Turned a quarter by a key, from hanging down to pointing right, this cam catches behind a flange and draws a box door 2.4 mm onto its foam seal with 45 N; the key may need at most 2 N·m. All depths count toward the wall from the driver's shoulder, on the lock axis: a 7.7 mm square, 3.5 mm long and tapped M5, stands on the shoulder; the flange's rear face is 6.4 mm deep and starts 35 mm to the right, with the side wall at 54 mm; a surge protector's front is 9.8 mm deep, from 3 mm left of the axis outward and from 28.5 mm above to 16.5 mm below it; and a fixed stop rim, 17.5 mm inside and 19.9 mm outside, leaves 210° open, clockwise from 60° above the right-hand direction. The cam works in damp air, and 4,000 are made a year.

A flat cam at the depth of the flange would put its hub and screw into the surge protector. I therefore crank the arm 6.4 mm: the hub stays on the shoulder, and a screw head 2.75 mm high clears the protector by 3 mm.

The arm reaches 45 mm, 10 mm past the flange's edge. Its leading corner has a 19° ramp, 3 mm deep, so it catches a door standing 2.4 mm out. With 9° for friction the key needs 45 N x tan 28° x 0.042 m = 1.0 N·m, before seal drag.

The cam is laser cut from 4 mm S355, bent, ground on the ramp and zinc plated. The ramp leaves 1 mm at the corner; 3 mm steel would end in a knife edge. Beside the square hole 6.8 mm is left, which sees 6 x 45 x 41 / (6.8 x 4²) = 102 MPa.

The arm spans 120° at the rim, so it turns 90°.

The part in OpenSCAD (millimetres):

```openscad
// Cam, pointing right. The lock axis is x = y = 0, and z points away from the wall:
// z = 0 is the hub's rear face, and the driver's shoulder lies at z = 4.

$fn = 96;

DEPTH = 100;
SHEET = 0.8;
BODY_DEPTH = 78;
LOCK_LENGTH = 17;
LOCK_SEAL_SET = 0.8;
STEM_FLOAT = 0.2;
SQUARE = 8;
CAM = 4;
CAM_WIDTH = 19;
CAM_REACH = 45;
CAM_HUB = 16.5;
CAM_SHOULDER = 60;
CAM_KNEE = 14;
CAM_ANGLE = 20;
CAM_BEND = 6;
CAM_CORNER = 5;
// the cam's leading corner draws the door onto its gasket
RAMP_DROP = 3;
RAMP_ANGLE = 19;
RAMP_TURN = 20;
LOCK_W = DEPTH + LOCK_SEAL_SET;
STEM_END = -LOCK_LENGTH - STEM_FLOAT;
CAM_W = LOCK_W + STEM_END - CAM;
CRANK = CAM_W + CAM - (BODY_DEPTH - SHEET);
eps = 0.01;

function heading(a, b) = atan2(b[1] - a[1], b[0] - a[0]);
function normal(h) = [-sin(h), cos(h)];

// One edge of a bent strip, at a distance to the left of its middle line.
function strip_edge(line, distance, radius, steps = 16) =
    let (last = len(line) - 1)
    [
        line[0] + distance * normal(heading(line[0], line[1])),
        for (i = [1 : last - 1])
            let (
                a = heading(line[i - 1], line[i]),
                b = heading(line[i], line[i + 1]),
                turn = sign(b - a),
                centre = line[i] + turn * radius / cos((b - a) / 2) * normal((a + b) / 2)
            )
            for (k = [0 : steps])
                centre + (distance - turn * radius) * normal(a + (b - a) * k / steps),
        line[last] + distance * normal(heading(line[last - 1], line[last]))
    ];

// Section of a bent strip.
module bent_section(middle_line, thickness, radius) {
    upper = strip_edge(middle_line, thickness / 2, radius + thickness / 2);
    lower = strip_edge(middle_line, -thickness / 2, radius + thickness / 2);
    polygon(concat(lower, [for (i = [len(upper) - 1 : -1 : 0]) upper[i]]));
}

module cam_outline(reach) {
    root = CAM_WIDTH / 2 / tan(CAM_SHOULDER);
    difference() {
        union() {
            hull() {
                polygon([[0, 0], [root, -CAM_WIDTH / 2], [root, CAM_WIDTH / 2]]);
                for (side = [-1, 1])
                    translate([reach - CAM_CORNER, side * (CAM_WIDTH / 2 - CAM_CORNER)])
                        circle(CAM_CORNER);
            }
            circle(CAM_HUB / 2);
        }
        offset(r = 0.5) square(SQUARE - 2 * 0.5, center = true);
    }
}

module ramp() {
    top = RAMP_DROP + eps;
    translate([CAM_REACH - CAM_CORNER, CAM_WIDTH / 2 - CAM_CORNER, CAM - CRANK - RAMP_DROP])
        rotate([0, 0, RAMP_TURN])
            translate([CAM_CORNER + 0.1, 0, 0])
                rotate([90, 0, 0])
                    linear_extrude(height = 2 * CAM_WIDTH, center = true)
                        polygon([[0, 0], [0, top], [-top / tan(RAMP_ANGLE), top]]);
}

heel = CAM_KNEE + CRANK / tan(CAM_ANGLE);
face = CAM - CRANK;
line = [
    [-CAM_WIDTH, CAM / 2],
    [CAM_KNEE, CAM / 2],
    [heel, face - CAM / 2],
    [CAM_REACH + eps, face - CAM / 2]
];

difference() {
    intersection() {
        rotate([90, 0, 0])
            linear_extrude(height = 2 * CAM_WIDTH, center = true)
                bent_section(line, CAM, CAM_BEND);
        linear_extrude(height = 4 * CRANK, center = true)
            cam_outline(CAM_REACH);
    }
    ramp();
}
```
